Please design the rod that makes a toy robot's right arm swing with its right leg. We build 60,000 robots a year, with one such rod in each.

Sizes are from the robot's middle plane outward, from the shoulder axis forward or back, and from the floor up. At the bottom, a 6 mm steel peg points sideways at 25 back, 256 up, and moves 5.4 mm up and down. The rod has the space from 33.7 to 37.3 out at the peg, and to 41.5 just above it. At the top, a 6 mm acetal stud on the shoulder's crank stands at 28 forward, 432 up. Its shoulder is 56.6 out and its end 53.4 out, where a washer is screwed on.

The rod is fixed to the crank on the bench. The whole arm is then laid into the open torso, moving forward, and the rod must find the peg without tools. The torso's back then closes behind it; a rib on it, 34.6 to 36.2 out and 247 to 265 up, ends 33.35 back and keeps the rod on the peg. A forced arm loads it with 0.8 N m at the 28 mm crank, so 29 N in push or pull.

The two pins are hypot(53, 176) = 184 mm apart, and the upper one stands about 20 mm further out. A 29 N push on such a slender rod makes buckling the main question.

I mould it in acetal, which runs on the steel peg without grease. The stud is acetal too, and that pair squeaks and wears when dry, so the eye gets a dab of silicone grease on the bench. A flat strip of 7 × 2.8 mm would buckle at about 10 N. A thin spine along it, to 6.8 mm overall, makes a T-section that buckles at π² × 2,700 × 83 / 184² = 65 N. The sideways step is spread over 95 mm of the length, so the rod has no sharp crank.

The top end is a closed eye with a 6.2 mm hole. At 2.8 mm thick it has 0.2 mm of play on each side between shoulder and washer. The lower end is a fork with a 6.2 mm slot that opens forward and flares at its mouth, so it slides over the peg as the arm goes in. The fork's round body sits 1.2 mm behind the peg, which leaves more material at the closed end. As the rod leans, a 29 N push also drives the fork backward, with 29 × 53 / 184 = 8 N. The rib on the torso's back, 0.15 mm behind the fork, keeps it on the peg.

The model, in build123d:

```python
"""Right arm rod, drawn as the left one and mirrored.

The origin is where the peg's axis meets the robot's middle plane. Y runs up along the leaning rod to the stud,
X backward across it, and the right rod's outward side is -Z.
"""

import math
from functools import cache
from build123d import *

DRAFT = 1
SHOULDER_Z = 432
HIP_Z = 256
PEG_Y = 25
PEG_D = 6
CRANK_R = 28
ROD_X, ROD_T, ROD_W, ROD_BENDS = (34, 53.6), 2.8, 7, (55, 150)  # its inner face below and above
ROD_FORK, FORK_BACK = 14, 1.2  # its diameter, and how far its middle lies behind the peg
STUD_D = 6
ROD_L = math.hypot(PEG_Y + CRANK_R, SHOULDER_Z - HIP_Z)
ROD_LEAN = math.degrees(math.asin((PEG_Y + CRANK_R) / ROD_L))


def tan(degrees):
    return math.tan(math.radians(degrees))


def polar(radius, degrees, x=0, y=0):
    return x + radius * math.cos(math.radians(degrees)), y + radius * math.sin(math.radians(degrees))


def outline(points, inset=0, z=0):
    """A closed line through corners (x, y) or (x, y, radius), moved inward by inset."""
    corners = [Vector(p[0], p[1], z) for p in points]
    hand = math.copysign(1, sum(a.cross(b).Z for a, b in zip(corners, corners[1:] + corners[:1])))
    bends = []
    for k, corner in enumerate(corners):
        come, go = (corner - corners[k - 1]).normalized(), (corners[(k + 1) % len(corners)] - corner).normalized()
        corner = corner + Vector(0, 0, hand).cross(come + go) * (inset / (1 + come.dot(go)))
        if len(points[k]) < 3 or not points[k][2]:
            bends.append([corner])
            continue
        radius = max(points[k][2] - inset * math.copysign(1, hand * come.cross(go).Z), 0.3)
        half = math.acos(come.dot(go)) / 2
        crown = corner + (go - come).normalized() * radius * (1 / math.cos(half) - 1)
        bends.append([corner - come * radius * math.tan(half), crown, corner + go * radius * math.tan(half)])
    edges = []
    for bend, following in zip(bends, bends[1:] + bends[:1]):
        if len(bend) == 3:
            edges.append(Edge.make_three_point_arc(*bend))
        if (following[0] - bend[-1]).length > 1e-6:
            edges.append(Edge.make_line(bend[-1], following[0]))
    return Wire(edges)


def stack(points, levels):
    """An outline carried through levels (z, inset): drafted walls and chamfers."""
    return Solid.make_loft([outline(points, inset, z) for z, inset in levels], ruled=True)


def prism(points, z0, z1, draft=DRAFT, inset=0):
    """An outline at z0, extruded to z1 and narrowing by the draft (widening, if that is negative)."""
    if not draft:
        return Solid.extrude(Face(outline(points, inset, z0)), (0, 0, z1 - z0))
    return stack(points, [(z0, inset), (z1, inset + abs(z1 - z0) * tan(draft))])


def post(x, y, d, z0, z1, draft=0):
    """A round post or hole, d across at z0, narrowing toward z1 by the draft (widening, if that is negative)."""
    at, high = Plane((x, y, z0), x_dir=(0.6, 0.8, 0), z_dir=(0, 0, z1 - z0)), abs(z1 - z0)
    return Solid.make_cone(d / 2, d / 2 - high * tan(draft), high, at) if draft else Solid.make_cylinder(d / 2, high, at)


def rod_line(lift=0):
    """The arm rod seen from the front: (along, outward)."""
    return [(-10, ROD_X[0] + lift), (ROD_BENDS[0], ROD_X[0] + lift), (ROD_BENDS[1], ROD_X[1] + lift), (ROD_L + 10, ROD_X[1] + lift)]


@cache
def make_left_arm_rod():
    """A cranked T-section. Its eye is screwed to the shoulder's crank on the bench, and its fork drops over the leg's peg as the arm is laid in."""
    stations = [(3, ROD_X[0]), *rod_line()[1:3], (ROD_L - 2, ROD_X[1])]
    with BuildPart() as rod:
        add(Solid.make_loft([Wire.make_polygon([(x, y, z + h) for x, h in ((-ROD_W / 2, 0), (ROD_W / 2, 0), (ROD_W / 2 - 0.1, ROD_T), (0.1 - ROD_W / 2, ROD_T))]) for y, z in stations], ruled=True))
        spine = [(7, ROD_X[0], ROD_T + 0.2), (20, ROD_X[0], 6.8), (ROD_BENDS[0], ROD_X[0], 6.8), (ROD_BENDS[1], ROD_X[1], 6.8), (ROD_L - 22, ROD_X[1], ROD_T + 0.2)]
        add(Solid.make_loft([Wire.make_polygon([(-1.2, y, z + 1), (1.2, y, z + 1), (1, y, z + h), (-1, y, z + h)]) for y, z, h in spine], ruled=True))
        add([post(*polar(FORK_BACK, -ROD_LEAN), ROD_FORK, ROD_X[0], ROD_X[0] + ROD_T, DRAFT), post(0, ROD_L, STUD_D + 5, ROD_X[1], ROD_X[1] + ROD_T, DRAFT)])
        r = PEG_D / 2 + 0.1
        mouth = prism([(r, -r, r), (r, r, r), (-3, r), (-8, r + 2), (-8, -r - 2), (-3, -r)], 30, 40, 0).rotate(Axis.Z, -ROD_LEAN)
        add([mouth, post(0, ROD_L, STUD_D + 0.2, 50, 60)], mode=Mode.SUBTRACT)
    return rod.part


piece = make_left_arm_rod()
plane = Plane.XY

with BuildPart() as twin:
    add(piece)
    mirror(about=plane, mode=Mode.REPLACE)

result = twin.part
```
